The controls of an incubator sit in the upper left corner of its outer door. They need a housing that holds the touch controller and leaves a USB socket within reach.

From the door's corner, x right and y down, heights from the door's face:
- Fixed by 3.5 mm tapping screws from behind, at (14, 14), (268, 14) and (14, 268).
- Touch controller: face 116 x 87 mm centred at (87, 85), body 133 x 101 mm, 16.5 mm deep in all. Four screw ears on a 100 x 114 mm pattern, their fronts 10.5 mm behind the face.
- 3 mm lamp at (27, 152).
- USB socket, fixed to the door, with its face at (193, 119) toward the lower right. Its nose is 14.4 mm wide and 10.3 mm high.
- Stays within the door's left and top edges.
- Encloses live 24 V electronics; must be self-extinguishing.
- 1,500 a year.

Three screws at the ends of a right angle suggest a triangle, with the screen in the square corner and the socket on the long side. The sides measure about 316 mm after the tips are rounded.

PC-ABS in a V0 grade is self-extinguishing, and moulding gives shell, bosses and windows in one shot. The wall is 2.5 mm and the height 22 mm, so the controller fits between door and front with its face 0.5 mm below the surface. Four short bosses meet its ears; three long ones reach down to the door.

The long side slopes from 22 mm down to 4 mm over a width of 26 mm. A USB plug can't seat on a slope, so I cut a notch 70 mm wide and 14 mm deep into it. Its nearly upright back wall has a 15 x 10.6 mm window for the socket's nose.

The bosses have draft, and the notch leans by 2° so that the mould opens.

CAD program (FreeCAD, mm):

```python
"""Bezel. The origin is the door's corner, on its face; x points right, z to the user and y up, so the brief's y is negative here."""

import math
import FreeCAD as App
import Part
from FreeCAD import Vector

BEZEL, BEZEL_H, BEZEL_EDGE, BEVEL, TIP_R, SHELL, DRAFT = 332, 22, 4, 26, 11, 2.5, 0.6
NOTCH_DRAFT, USB_WINDOW = 2, (15, 10.6)
SCREEN, SCREEN_AT, LAMP_AT, NOTCH, NOTCH_AT = (117, 88), (87, -85), (27, -152), (70, 14, 3), 52
Z = Vector(0, 0, 1)
# the bezel's long edge: x along it, y inward
SLANT = App.Placement(Vector(BEZEL / 2, -BEZEL / 2, 0), App.Rotation(Z, 45))
USB = SLANT * App.Placement(Vector(NOTCH_AT, NOTCH[1], 0), App.Rotation())
BEZEL_BOSSES = [Vector(14, -14, 0), Vector(268, -14, 0), Vector(14, -268, 0)]
SCREEN_BOSSES = [Vector(SCREEN_AT[0] + x, SCREEN_AT[1] + y, 0) for x in (-50, 50) for y in (-57, 57)]


def drill(shape, places, d, reach=5):
    return shape.cut([Part.makeCylinder(d / 2, 2 * reach, p - Z * reach) for p in places])


def cored(place, d, tip):
    """A moulded hole, d across at its tip, with draft down to its root."""
    return Part.makeCone(d / 2 + tip * math.tan(math.radians(DRAFT)), d / 2, tip, place)


def rounded_rectangle(width, length, r):
    """The corner arcs of a centred rectangle: x, y, radius, start and end angle."""
    x, y = width / 2 - r, length / 2 - r
    return [(x, y, r, 0, 90), (-x, y, r, 90, 180), (-x, -y, r, 180, 270), (x, -y, r, 270, 360)]


def outline(corners, grow=0, z=0):
    """A closed wire through the corner arcs, offset outward by grow."""
    arcs = [Part.makeCircle(r + grow, Vector(x, y, z), Z, start, end) for x, y, r, start, end in corners]
    edges = []
    for arc, following in zip(arcs, arcs[1:] + arcs[:1]):
        edges.append(arc)
        edges.append(Part.makeLine(arc.valueAt(arc.LastParameter), following.valueAt(following.FirstParameter)))
    return Part.Wire(edges)


def tapered(corners, grow, height, taper):
    """A solid on the outline that narrows upward by taper degrees."""
    top = grow - height * math.tan(math.radians(taper))
    return Part.makeLoft([outline(corners, grow), outline(corners, top, height)], True, True)


def bezel_body(inset):
    rise = math.degrees(math.atan2(BEZEL_H - BEZEL_EDGE, BEVEL))
    tip = BEZEL - TIP_R / math.tan(math.radians(22.5))
    plan = [(5, -5, 5, 90, 180), (TIP_R, -tip, TIP_R, 180, 315), (tip, -TIP_R, TIP_R, 315, 450)]
    height = BEZEL_H - inset
    body = tapered(plan, -inset, height, 1)
    rim = [e for e in body.Edges if e.CenterOfMass.z > height - 0.01]
    body = body.makeFillet(0.6 if inset else 2, rim)

    # everything above the bevel
    bevel = SLANT * App.Placement(Vector(0, 0, BEZEL_EDGE), App.Rotation(Vector(1, 0, 0), rise))
    above = Part.makeBox(2 * BEZEL, 2 * BEZEL, BEZEL, Vector(-BEZEL, -BEZEL, -inset))
    body = body.cut(above.transformed(bevel.toMatrix()))

    notch = tapered(rounded_rectangle(NOTCH[0], 2 * NOTCH[1], 1), inset, BEZEL_H, -NOTCH_DRAFT)
    at = SLANT * App.Placement(Vector(NOTCH_AT, 0, 0 if inset else NOTCH[2]), App.Rotation())
    return body.cut(notch.transformed(at.toMatrix()))


SCREEN_SEAT = 11

under = BEZEL_H - SHELL
part = bezel_body(0).cut(bezel_body(SHELL))
for places, foot, d, pilot in ((BEZEL_BOSSES, 0, 7, 2.8), (SCREEN_BOSSES, SCREEN_SEAT, 6, 2.3)):
    feet = [p + Z * foot for p in places]
    part = part.fuse([Part.makeCone(d / 2, d / 2 + 0.2, under - foot, p) for p in feet])
    part = part.cut([cored(p, pilot - 0.2, under - foot) for p in feet])

screen = Part.Face(outline(rounded_rectangle(*SCREEN, 1))).extrude(Vector(0, 0, SHELL))
part = part.cut(screen.translated(Vector(*SCREEN_AT, under)))
part = drill(part, [Vector(*LAMP_AT, BEZEL_H)], 3.1)

depth = 2 * SHELL + 2
window = Part.makeBox(USB_WINDOW[0], depth, USB_WINDOW[1], Vector(-USB_WINDOW[0] / 2, -depth / 2, 0))
part = part.cut(window.transformed(USB.toMatrix()))

result = part.removeSplitter()
Part.show(result)
```
